Design the rear half of a toy dog's head, 30,000 a year. The datum is the centre of the flat joint with the front half, where the head is 127 mm wide and 100 mm high. The front half offers four screw posts ending 15 mm ahead of the joint, at 18 mm out and 38 up, and 40 out and 29 down, on both sides. Its wall ends 0.6 mm ahead of the joint, but for an outer lip 0.75 mm thick that runs on to 0.6 mm behind it. A neck 35.7 mm wide enters from below; its back face has holes 12 mm each side, 17.5 and 37 mm down, and lies 23.45 mm behind the joint at the upper holes and 23.65 mm at the lower. Ear stalks of 10 × 14 mm cross the joint 43.5 mm out and 36.7 up, running inward at 30° below level; 3 mm of each lies behind the joint. They have grooves for a 1.4 mm rib, 13.5 mm along. A pull on an ear puts 1.96 N·m on its stalk. A microphone, 6 mm across and 5 long, must hear rearward.

This half ties the front shell, the ears and the neck together. I mould it in ABS with a 1.6 mm wall, drawn backward, so every post and well lies along the draw.

The front posts end 15 mm beyond the joint. Deep wells reach through the joint to them, so ordinary 8 mm screws do from behind. An inner lip laps the front half by about 1 mm and aligns the joint.

Four bosses come forward to the neck's back face. The notch in the underside has 3° edges, as the mould's halves shut on each other there; it leaves the neck about 1.4 mm at each side at the joint, and a few tenths at its back.

For each ear, a rib engages the stalk's grooves well under the shell, and two 1.2 mm cheeks tie that rib to the skin. The stalk is thus held at two depths, which its moment needs. A cup 8 mm above the centre holds the microphone behind a 3 mm port.

The model, in FreeCAD:

```python
"""Head rear."""

import math
import FreeCAD as App
import Part
from FreeCAD import Vector

FADES = (0, 1, 1, 1)
WALL, THIN_WALL, DRAFT = 1.6, 1.6, 0.6
SLOPE = math.tan(math.radians(DRAFT))
SHUT_DRAFT = 3  # the edges of openings at which cavity and core shut on each other
FOOT_R = 0.5
LIP_H = 1.2  # the head's halves meet in a lip, so they show a parting line
LARGE_PILOT, LARGE_CLEAR, LARGE_BOSS, LARGE_WELL = 2.1, 2.9, 5.4, 5.6
HEAD_AT = Vector(0, -73, 121.5)
HEAD_ROWS = ((0, -50, 50, 45.8, 47), (20, -48.3, 47.7, 45.2, 45), (36, -43.7, 41.6, 43, 40), (47, -37.4, 33.8, 39.2, 33.5), (56, -28, 23, 32, 24))
HEAD_TIP, HEAD_FULL, HEAD_EGG, HEAD_PLAIN = 63.5, (4, 2), -0.19, 0.27
HEAD_SCREWS, HEAD_JOINT_Y = [(s * x, z) for x, z in ((18, 38), (40, -29)) for s in (1, -1)], -15
MIC_Z, MIC_SEAT_Y, MIC_D, MIC_H, MIC_PORT = 8, 41.8, 6, 5, 3
EAR_AT, EAR_LEAN = (36.5, 0, 48.8), 60
ROOT_X = 14
ROOT_Y = -4
ROOT_L = 10
ROOT_W = 14
ROOT_RIB_Z = -13.5
ROOT_RIB_T = 1.4
ROOT_GROOVE = 1.1
ROOT_RIB_L, CHEEK_X, CHEEK_H, CHEEK_T = 34, 7.2, 18, 1.2  # a cheek on each side of the stalk ties that rib to the shell
NECK_AT = Vector(0, -60.6, 61)
NECK_W = 35.7
NECK_L = 23
NECK_TAB_SCREWS = [(x, z) for z in (23.5, 43) for x in (-12, 12)]
REAR = Vector(0, 1, 0)


def fair(points):
    """The fair curve (a natural cubic spline) through points, as a function; it runs on straight beyond them."""
    xs, ys = zip(*points)
    steps, bends = [b - a for a, b in zip(xs, xs[1:])], [0.0] * len(xs)
    slopes = [(b - a) / h for a, b, h in zip(ys, ys[1:], steps)]
    for i in [*range(1, len(steps))] * 30:
        bends[i] = (6 * (slopes[i] - slopes[i - 1]) - steps[i - 1] * bends[i - 1] - steps[i] * bends[i + 1]) / (2 * (steps[i - 1] + steps[i]))

    def at(x):
        i = sum(x >= knot for knot in xs[1:-1])
        h, d = steps[i], min(max(x - xs[i], 0), steps[i])
        first, third = slopes[i] - h * (2 * bends[i] + bends[i + 1]) / 6, (bends[i + 1] - bends[i]) / h
        return ys[i] + first * d + bends[i] * d**2 / 2 + third * d**3 / 6 + (first + bends[i] * d + third * d**2 / 2) * (x - xs[i] - d)

    return at


def rails():
    """Middle, half width and depths along the head, before they fade toward its tips."""
    both = [(-x, *row) for x, *row in HEAD_ROWS[:0:-1]] + list(HEAD_ROWS)
    rows = [(s, (low + high) / 2, (high - low) / 2, below, above) for s, low, high, below, above in both]
    return [fair([(s, sizes[k] / (1 - (s / HEAD_TIP) ** 2) ** (fade / 2)) for s, *sizes in rows]) for k, fade in enumerate(FADES)]


HEAD_RAILS = rails()


def squared(angle, full, plain):
    """The point at an angle on an oval of half sizes 1."""
    c, s = math.cos(angle), math.sin(angle)
    reach = plain + (1 - plain) * (abs(c) ** full + abs(s) ** full) ** (-1 / full)
    return c * reach, s * reach


def spot(t, u, inset=0):
    """The point of the skin at t (0 to pi, from tip to tip) and u (round the section, from the parting), or inset under it."""
    if inset:
        d = 0.0005
        outward = (spot(t + d, u) - spot(t - d, u)).cross(spot(t, u + d) - spot(t, u - d)).normalize()
        return spot(t, u) - outward * inset
    s = -HEAD_TIP * math.cos(t)
    middle, half, below, above = (rail(s) * math.sin(t) ** fade for rail, fade in zip(HEAD_RAILS, FADES))
    c, d = squared(u, HEAD_FULL[math.sin(u) > 0], HEAD_PLAIN)
    return Vector(s, (above if d > 0 else below) * (1 + HEAD_EGG * c) * d, middle + half * c)


def skin(inset=0, start=-90, sections=28, points=36):
    """The head, lofted through its sections, or the room that lies inset under its skin; each section starts and ends at the angle start."""
    turns = [math.radians(start + 360 * k / points) for k in range(points)]
    rings = [[spot(math.pi * (i + 0.5) / sections, u, inset) for u in turns] for i in range(sections)]
    for end in (0, -1):  # a small flat closes each tip
        level = sum(p.x for p in rings[end]) / points
        rings[end] = [Vector(level, p.y, p.z) for p in rings[end]]
    wires = []
    for ring in rings:
        curve = Part.BSplineCurve()
        curve.interpolate(Points=ring, PeriodicFlag=True, Parameters=[float(k) for k in range(points + 1)])
        wires.append(Part.Wire([curve.toShape()]))
    return Part.makeLoft(wires, True, False, False, 8)


def rim(inset, height=0):
    """The line that runs round the head's parting, inset under its skin and so high above it."""
    spots = [spot(abs(math.pi * (k + 0.5) / 40), math.pi * (k < 0), inset) for k in range(-40, 40)]
    spots = spots[20:] + spots[:20]  # the line starts and ends where the neck's notch is
    curve = Part.BSplineCurve()
    curve.interpolate(Points=[Vector(p.x, height, p.z) for p in spots], PeriodicFlag=True)
    return Part.Wire([curve.toShape()])


def round_feet(room, ribs):
    """What ribs leave of a room, rounded where they meet its wall."""
    cells = []
    for cell in room.cut(ribs).Solids:
        # the feet are curved; the flats at the head's tips have curved edges too
        feet = [e for e in cell.Edges if not isinstance(e.Curve, Part.Line) and e.BoundBox.YMax > LIP_H and abs(e.CenterOfMass.x) < 60]
        cells.append(cell.makeFillet(FOOT_R, feet) if feet else cell)
    return cells


def half_shell(body, room, inside, short=LIP_H / 2):
    """The hollow rear half of the head, with the bosses and ribs that stand inside it; it ends short of the parting, for its lip."""
    front = Part.makeBox(200, 150, 300, Vector(-100, short - 150, -150))
    void = front.fuse(room).cut(inside)
    return body.cut(void)


def lipped(shell, wall, short=0.1):
    """A half shell with its lip: the inner half of its wall runs on, and laps the other shell's; it ends short of its rebate's floor."""
    middle = Part.Face(rim(wall / 2 + 0.05, LIP_H / 2))
    level = [f for f in shell.Faces if isinstance(f.Surface, Part.Plane) and abs(f.Surface.Axis.y) > 0.99999 and abs(f.Surface.Position.y - LIP_H / 2) < 1e-4]
    edge = max(level, key=lambda face: face.Area)
    lips = edge.common(middle)
    return shell.fuse([face.extrude(Vector(0, short - LIP_H, 0)) for face in lips.Faces]).removeSplitter()


def boss(place, d, length):
    """A round boss or well, d across at its tip, that grows by the draft."""
    return Part.makeCone(d / 2, d / 2 + length * SLOPE, length, place, REAR)


def block(x, z, width, height, start, length, grow):
    """A rib or pocket along y, width by height at its start, whose flanks spread by grow to its end."""
    (y1, g1), (y2, g2) = sorted([(start, 0), (start + length, grow)])
    w, h = width / 2, height / 2
    return Part.makeWedge(
        x - w - g1, y1, z - h - g1, z - h - g2, x - w - g2,
        x + w + g1, y2, z + h + g1, z + h + g2, x + w + g2,
    )


def bore(place, d, depth):
    """A plain hole that runs along +y."""
    return Part.makeCylinder(d / 2, depth, place, REAR)


def pilot(place, d, depth, lead_in=0.3):
    """A hole for a screw, d across at its chamfered mouth, that narrows along +y by the draft."""
    return [
        Part.makeCone(d / 2, d / 2 - depth * SLOPE, depth, place, REAR),
        Part.makeCone(d / 2 + lead_in, d / 2 - lead_in, 2 * lead_in, place, REAR),
    ]


def on_ear(side):
    return App.Placement(Vector(side * EAR_AT[0], EAR_AT[1], EAR_AT[2]), App.Rotation(Vector(0, 1, 0), side * EAR_LEAN))


def ear_sockets():
    """The ribs that hold the ears' roots, and the notches for the roots in them and in the shell."""
    ribs, notches = [], []
    for side in (1, -1):
        place = on_ear(side).toMatrix()
        root_rib = block(side * (ROOT_X + CHEEK_X + (CHEEK_T - ROOT_RIB_L) / 2), ROOT_RIB_Z, ROOT_RIB_L, ROOT_RIB_T - 0.1, 0, 40, 40 * SLOPE)
        cheeks = [block(side * (ROOT_X + s * CHEEK_X), ROOT_RIB_Z + CHEEK_H / 2, CHEEK_T, CHEEK_H, 0, 40, 40 * SLOPE) for s in (1, -1)]
        ribs.append(root_rib.fuse(cheeks).removeSplitter().transformed(place))
        for z, high, less, draft in ((ROOT_RIB_Z, 3, ROOT_GROOVE, DRAFT), (0, 12.4, 0, SHUT_DRAFT)):
            for way in (1, -1):
                depth = ROOT_W / 2 + way * ROOT_Y + 0.02
                taper = math.tan(math.radians(draft))
                flare = 2 * depth * (taper - SLOPE)  # a notch holds the root at its closed end
                notch = block(side * ROOT_X, z, ROOT_L - 2 * less + 0.5 + flare, high + flare, 0, way * depth, -depth * taper)
                notches.append(notch.transformed(place))
    return ribs, notches


def neck_notch():
    """The way for the neck through the head's rear half."""
    depth = NECK_AT.y + NECK_L / 2 + 6.5 - HEAD_AT.y
    return block(0, -63.3, NECK_W + 3.2, 50, -5, depth, -depth * math.tan(math.radians(SHUT_DRAFT)))


def head_rear_blank(ribs):
    """The rear half of the head, before the notches for the ears and the neck are cut."""
    floors = [Vector(x, HEAD_JOINT_Y, z) for x, z in HEAD_SCREWS]
    mic_seat = Vector(0, MIC_SEAT_Y - MIC_H, MIC_Z)

    # the wells reach into the front half
    inside = [boss(floor, LARGE_WELL + 2.8, 70) for floor in floors]
    for (x, z), depth in zip(NECK_TAB_SCREWS, (7.6, 7.6, 16, 16)):
        place = NECK_AT + Vector(x, NECK_L / 2 - z * SLOPE + 0.03, z) - HEAD_AT
        inside.append(boss(place, LARGE_BOSS, 30).cut(pilot(place, LARGE_PILOT, depth)))
    mic_r = (MIC_D + 0.1) / 2
    mic_room = [bore(mic_seat, 2 * mic_r, MIC_H), Part.makeCone(mic_r + 0.4, mic_r, 0.4, mic_seat, REAR)]
    inside.append(boss(mic_seat, MIC_D + 2.6, 15).cut(mic_room))  # hot melt seals the capsule in

    holes = [bore(floor, LARGE_CLEAR, 3) for floor in floors]
    holes += [boss(floor + REAR * THIN_WALL, LARGE_WELL, 70) for floor in floors]
    holes.append(bore(mic_seat, MIC_PORT, 15))

    room = skin(WALL).common(Part.makeBox(200, 100, 200, Vector(-100, LIP_H / 4, -100)))
    shell = half_shell(skin(), round_feet(room, ribs), inside).cut(holes)
    return lipped(shell, WALL)


ear_ribs, ear_notches = ear_sockets()
shell = head_rear_blank(ear_ribs).cut(ear_notches + [neck_notch()])

result = shell
Part.show(result)
```
